- Fills the gap between a shovel's side sheet and its lifting arm where the two are joined.
- Datum: the front fixing, an M16 bolt.
- The second fixing is an M16 stud, welded on the arm, at (235, 64). Its weld collar is about 18 mm across.
- The gap is 4 mm. The side sheet is 4 mm mild steel, the arm 15 mm.
- The sheet's lower corner is at (22, -51). From there one edge rises forward at 38.5° and the other rearward at 15°.
- Load: about 6 kN across each fixing when the shovel is driven into a heap.
- Soil and water must not pack behind it.
- 300 a year.

The gap sets the thickness: 4 mm. What is left to choose is how far the pad spreads. Loose washers would fill the gap too, but the thin sheet would then carry each fixing alone. Welded to the sheet, the pad doubles it: 6000 / (16 × 8) = 47 MPa of bearing in place of 94.

It is laser cut from S235, like the sheet, and one piece covers both fixings, so the force between them passes through the pad as well. Its lower edges follow the sheet's corner, set back about 9 to 12 mm to leave a ledge for the weld. A weld all round also shuts out soil.

The bolt's hole is 17.5 mm. The stud's is 18.5, because the arm must lie flat on the pad and the stud's weld collar has to sink into it.

The pad's front corner, before rounding, lies 42 mm ahead of the bolt and 12 above it, so that the pad closes round the hole: the upper edge passes 20 mm from the bolt's centre and leaves 11 mm of steel. With the corner only 27 mm ahead and level with the bolt, that edge would pass at 8.4 mm. The hole's radius is 8.75, so it would break out through the edge in a mouth about 5 mm wide, where the weld is interrupted and soil gets in.

CAD program (OpenSCAD, mm):

```openscad
// Shovel pad. The origin is the shovel's pivot, with x to the rear and z up; the front fixing is at (-1085, 98).

$fn = 96;

CLEAR_16 = 17.5;  // clearance hole
SHOVEL_T = 4;
SHOVEL_PAD = [[-1127, 110, 5], [-1062, 58, 5], [-800, 130, 5], [-806, 190, 10], [-886, 260, 6], [-990, 138, 10]];  // the first corner lies far enough ahead to close the pad round the bolt's hole
SHOVEL_BOLT = [-1085, 98];
ARM_STUD = [-850, 162];

function polar(centre, radius, angle) =
    [centre[0] + radius * cos(angle), centre[1] + radius * sin(angle)];

function heading(a, b) = atan2(b[1] - a[1], b[0] - a[0]);

function toward(a, b, length) = polar(a, length, heading(a, b));

function turn_at(before, corner, after) =
    (heading(corner, after) - heading(before, corner) + 540) % 360 - 180;

// The points of the arc that rounds a corner to its radius.
function rounded(before, corner, after) =
    let (
        radius = corner[2],
        turn = turn_at(before, corner, after),
        setback = radius * tan(abs(turn) / 2),
        side = heading(before, corner) + 90 * sign(turn),
        centre = polar(toward(corner, before, setback), radius, side),
        steps = ceil($fn * abs(turn) / 360)
    )
    [for (i = [0 : steps]) polar(centre, radius, side + 180 + turn * i / steps)];

// A closed outline of straight edges, with each corner rounded to its radius.
module contour(corners) {
    n = len(corners);
    polygon([
        for (k = [0 : n - 1])
            each rounded(corners[(k + n - 1) % n], corners[k], corners[(k + 1) % n])
    ]);
}

// The profile of a plate: its outline, less round holes (centre, diameter).
module blank(outline, holes = []) {
    difference() {
        contour(outline);
        for (hole = holes)
            translate(hole[0])
                circle(d = hole[1]);
    }
}

SHOVEL_HOLES = [[SHOVEL_BOLT, CLEAR_16], [ARM_STUD, 18.5]];  // the stud's hole clears its weld collar

rotate([90, 0, 0])
    linear_extrude(height = SHOVEL_T, center = true)
        blank(SHOVEL_PAD, SHOVEL_HOLES);
```
